At the bottom of a vacuum drying cabinet lies a loose tray of silica gel. It should hold at least 0.5 kg, at 0.7 kg per litre, and be easy to lift out full with two hands for refilling and washing.

The cabinet is 301 mm wide inside at the door and 294 mm at the back. Its floor is a trough of 440 mm radius, lowest along the middle. Use that lowest line at the door as datum. The floor rises by 0.6° toward the back wall, which is 335 mm away and meets the floor in an 8 mm radius. The door's rim reaches in 9 mm. Ribs of the lowest shelf hang 44.5 mm above the datum, and the tray must slide in under them.

Conditions: dry vacuum, 5 to 40 °C, neutral detergent. One tray goes with each of 3,000 cabinets a year.

Half a kilogram of gel needs 0.71 litres. The pan is about 190 x 246 mm inside and 18.5 mm deep to its lower rim, which gives 0.85 litres or 0.6 kg.

A flat bottom of this width rests on its two long edges, about 10 mm above the trough's lowest line. The tray is 23 mm high, so about 9 mm remains under the shelf's ribs.

The rim stands out all round, to 218 x 268 mm. On each long side it steps up by 2.5 mm over a length of 76 mm, where the fingers go under it.

PP takes up hardly any water and washes easily. Walls of 2 mm with 5° of draft leave a two-plate mould freely, and the rounded inner corners are easy to wipe. Low ribs cross the floor.

The part in build123d (millimetres):

```python
"""Desiccant tray. Origin in the middle of its underside, not on the cabinet's floor; y runs toward the back wall, z up."""

from math import radians, tan
from build123d import *

DRAFT = 1
TRAY_W, TRAY_D, TRAY_H, TRAY_T, TRAY_DRAFT, TRAY_R = 218, 268, 23, 2, 5, 2
PAN_W, PAN_D, PAN_R, TRAY_CORNER, TRAY_STEP, TRAY_HANDLE, TRAY_RIBS = 190, 246, 8, 6, 2.5, 76, (76, 88)


def rise(length, angle):
    return length * tan(radians(angle))


def drafted(outline, plane, height, draft=DRAFT):
    """An outline raised from a plane, with draft."""
    with BuildPart() as prism:
        with BuildSketch():
            add(outline.sketch)
        extrude(amount=height, taper=draft)
    return prism.part.moved(plane.location)


def bulged(x, y, reach_x, reach_y, corner):
    """Four arcs between the corners (x, y) of a rectangle."""
    with BuildSketch() as outline:
        with BuildLine():
            for s in (1, -1):
                ThreePointArc((s * x, -s * y), (s * reach_x, 0), (s * x, s * y))
                ThreePointArc((s * x, s * y), (0, s * reach_y), (-s * x, s * y))
        make_face()
        fillet(outline.vertices(), corner)
    return outline


def under_tray_rim():
    """All that lies under the rim, which steps up to a handle on each long side."""
    level = TRAY_H - TRAY_STEP - TRAY_T
    with BuildPart() as under:
        with BuildSketch(Plane.YZ):
            Rectangle(2 * TRAY_D, 2 * level)
            with Locations((0, level + TRAY_STEP / 2)):
                Trapezoid(TRAY_HANDLE - TRAY_T, TRAY_STEP, 70)
        extrude(amount=TRAY_W, both=True)
    return under.part


top, x, y, flare = TRAY_H - TRAY_STEP, PAN_W / 2 + TRAY_CORNER, PAN_D / 2 + TRAY_CORNER, rise(TRAY_STEP, TRAY_DRAFT)
with BuildSketch() as outside:
    RectangleRounded(PAN_W + 2 * (TRAY_T + flare), PAN_D + 2 * (TRAY_T + flare), PAN_R + TRAY_T)
with BuildSketch() as inside:
    RectangleRounded(PAN_W + 2 * flare, PAN_D + 2 * flare, PAN_R)
brim = Plane.XY.offset(TRAY_H).reverse()
with BuildPart() as tray:
    with BuildSketch(Plane.XY.offset(top - TRAY_T)):
        add(bulged(x, y, TRAY_W / 2, TRAY_D / 2, PAN_R + TRAY_CORNER).sketch)
    extrude(amount=TRAY_T + TRAY_STEP, taper=2)
    add(under_tray_rim(), mode=Mode.SUBTRACT)
    add(drafted(outside, brim, TRAY_H, TRAY_DRAFT))
    fillet(tray.edges().group_by(Axis.Z)[0], TRAY_R + TRAY_T)
    add(drafted(inside, brim, TRAY_H - TRAY_T, TRAY_DRAFT), mode=Mode.SUBTRACT)
    fillet(tray.faces().filter_by(Plane.XY).sort_by(Axis.Z)[1].edges(), TRAY_R)
    with BuildSketch(Plane.YZ):
        for s in (1, -1):
            Polygon((s * (TRAY_HANDLE / 2 + 1), top), (s * TRAY_D, top), (s * TRAY_D, TRAY_H), (s * TRAY_HANDLE / 2, TRAY_H), align=None)
    extrude(amount=TRAY_W, both=True, mode=Mode.SUBTRACT)
    with BuildSketch(Plane.XY.offset(TRAY_T)):
        with GridLocations(TRAY_RIBS[0], 0, 2, 1):
            Rectangle(1.5, PAN_D - 3)
        with GridLocations(0, TRAY_RIBS[1], 1, 2):
            Rectangle(PAN_W - 3, 1.5)
    extrude(amount=1)

result = tray.part
```
